This is the main deck of a small camera quadcopter. It ties four arms below it to the electronics and standoffs above. Datum: craft centre, x across, nose toward -y.

- Arms: each is held by two M3 screws from below, at (±15, ±27) and (±23.5, ±24.5). The first pass on into standoffs; the second must find their thread at this deck. The deck helps to locate the arms.
- End standoffs, M3, 5 mm hexagon: (±13.5, -76) and (±13.5, 81).
- Circuit boards: M3 on a 30.5 mm square about the centre.
- Video transmitter: M2 on a 20 mm square about (0, 59).
- Two upright camera cheeks, 2 mm thick, at x = ±10.5. Their tabs are 9.9 mm long and 1.8 mm deep, centred on y = -56.
- Load at a motor, (±90, ±68): 15 N up at all four in flight, 100 N up at one in a hard landing.
- Low mass; dry outdoor use; 3,000 a year.

The deck has to join many fixed points with little mass, so it is a flat plate routed from 2 mm 7075-T6 sheet. The outline follows the standoffs and arm roots and draws in between them, and seven windows take out metal that joins nothing.

The holes at (±15, ±27) are 3.05 mm, close on the M3 screws, so those screws place the arms as dowels would. The holes at (±23.5, ±24.5) are 4.2 mm, for self-clinching nuts. A 2 mm sheet takes their 1.4 mm shanks and leaves no loose nuts to hold when an arm is changed. Other M3 holes are 3.2 mm and the M2 holes 2.2 mm, so that nothing else fights the locating holes.

The cheeks' slots are 2.1 mm wide with round ends, which a 2 mm cutter can make. The 1.8 mm tabs end inside the plate's thickness. The windows have 2 or 3 mm corner radii, so a 3 mm cutter clears them.

The part in CadQuery (millimetres):

```python
"""Middle plate."""

import math

import cadquery as cq

SIDES = (-1, 1)
PLATE_T, CHEEK_T = 2, 2
POST_X, NOSE_Y, TAIL_Y = 13.5, -76, 81  # the standoffs at both ends
ROOT_POST = (15, 27)  # the standoff on each arm's first screw
ROOT_NUT = (23.5, 24.5)  # the press nut on its second
STACK = 30.5  # standard square of the board stack, M3
BAY, BAY_Y = 20, 59  # standard square of the video transmitter, M2
M2_HOLE = 2.2
M3_HOLE = 3.2
PRESS_NUT_HOLE = 4.2
ROOT_HOLE = 3.05  # arm and deck fit closely on the screws, which place the arm as dowels do
CAMERA_W = 19
CHEEK_X = (CAMERA_W + CHEEK_T) / 2
TAB_Y = -56
TAB_SLOT = 2.1
TAB_SLOT_L = 9.4
END_LOBE = [(-7, 1, 3), (-4.5, 4.5, 2.5), (4.5, 4.5, 4.4), (4.5, -3, 4)]
NOSE_LOBE = [(POST_X + x, NOSE_Y - y, r) for x, y, r in END_LOBE]
TAIL_LOBE = [(POST_X + x, TAIL_Y + y, r) for x, y, r in reversed(END_LOBE)]
REAR_ROOT = [(16.5, 10, 14), (29.5, 22, 4), (26, 32.5, 4)]
FRONT_ROOT = [(x, -y, r) for x, y, r in reversed(REAR_ROOT)]
BAY_EDGE = [(12, 35, 6), (12, 43, 4), (13.5, 46, 3), (13.5, 52, 3), (11.5, 55, 4), (11.5, 63, 4), (13.5, 66, 3), (13.5, 73, 4)]
MIDDLE_EDGE = [*NOSE_LOBE, (14, -68, 6), (14, -34, 9), *FRONT_ROOT, *REAR_ROOT, *BAY_EDGE, *TAIL_LOBE]
MIDDLE_WINDOWS = [[(7, -73.5, 2), (7, -56, 2)], [(7, -53, 2), (9, -34, 2)], [(10, -29, 3), (10, -14, 3)], [(11.5, -8.5, 3), (11.5, 8.5, 3)],
                  [(10, 14, 3), (10, 29, 3)], [(7, 43, 2), (7, 57.5, 2)], [(7, 60.5, 2), (7, 78, 2)]]


def square(side, y=0):
    return [(i * side / 2, y + j * side / 2) for j in SIDES for i in SIDES]


def mirrored(x, y):
    return [(i * x, j * y) for j in SIDES for i in SIDES]


def pair(x, y):
    return [(i * x, y) for i in SIDES]


END_POSTS = pair(POST_X, NOSE_Y) + pair(POST_X, TAIL_Y)
ROOT_POSTS = mirrored(*ROOT_POST)


def corner_arc(before, corner, after):
    """Start, middle and end of the arc that rounds a corner (x, y, radius)."""
    point, r = cq.Vector(*corner[:2]), corner[2]
    back = (cq.Vector(*before[:2]) - point).normalized()
    ahead = (cq.Vector(*after[:2]) - point).normalized()
    half_angle = back.getAngle(ahead) / 2
    reach = r / math.tan(half_angle)
    middle = point + (back + ahead).normalized() * (r / math.sin(half_angle) - r)
    return [(p.x, p.y) for p in (point + back * reach, middle, point + ahead * reach)]


def outline(corners):
    """A closed wire through corners (x, y, radius)."""
    arcs = [corner_arc(corners[i - 1], corners[i], corners[(i + 1) % len(corners)]) for i in range(len(corners))]
    start, middle, end = arcs[0]
    path = cq.Workplane("XY").moveTo(*start).threePointArc(middle, end)
    for start, middle, end in arcs[1:]:
        path = path.lineTo(*start).threePointArc(middle, end)
    return path.close()


def other_side(corners):
    return [(-x, y, r) for x, y, r in reversed(corners)]


def symmetric(half):
    return outline(half + other_side(half))


plate = symmetric(MIDDLE_EDGE).extrude(PLATE_T)
for window in MIDDLE_WINDOWS:
    plate = plate.cut(symmetric(window).extrude(PLATE_T))

plate = (
    plate.faces(">Z").workplane(origin=(0, 0, 0))
    .pushPoints(pair(CHEEK_X, TAB_Y)).slot2D(TAB_SLOT_L + TAB_SLOT, TAB_SLOT, 90).cutBlind(-PLATE_T)
    .pushPoints(END_POSTS + square(STACK)).hole(M3_HOLE)
    .pushPoints(ROOT_POSTS).hole(ROOT_HOLE)
    .pushPoints(mirrored(*ROOT_NUT)).hole(PRESS_NUT_HOLE)
    .pushPoints(square(BAY, BAY_Y)).hole(M2_HOLE)
)

result = plate
```
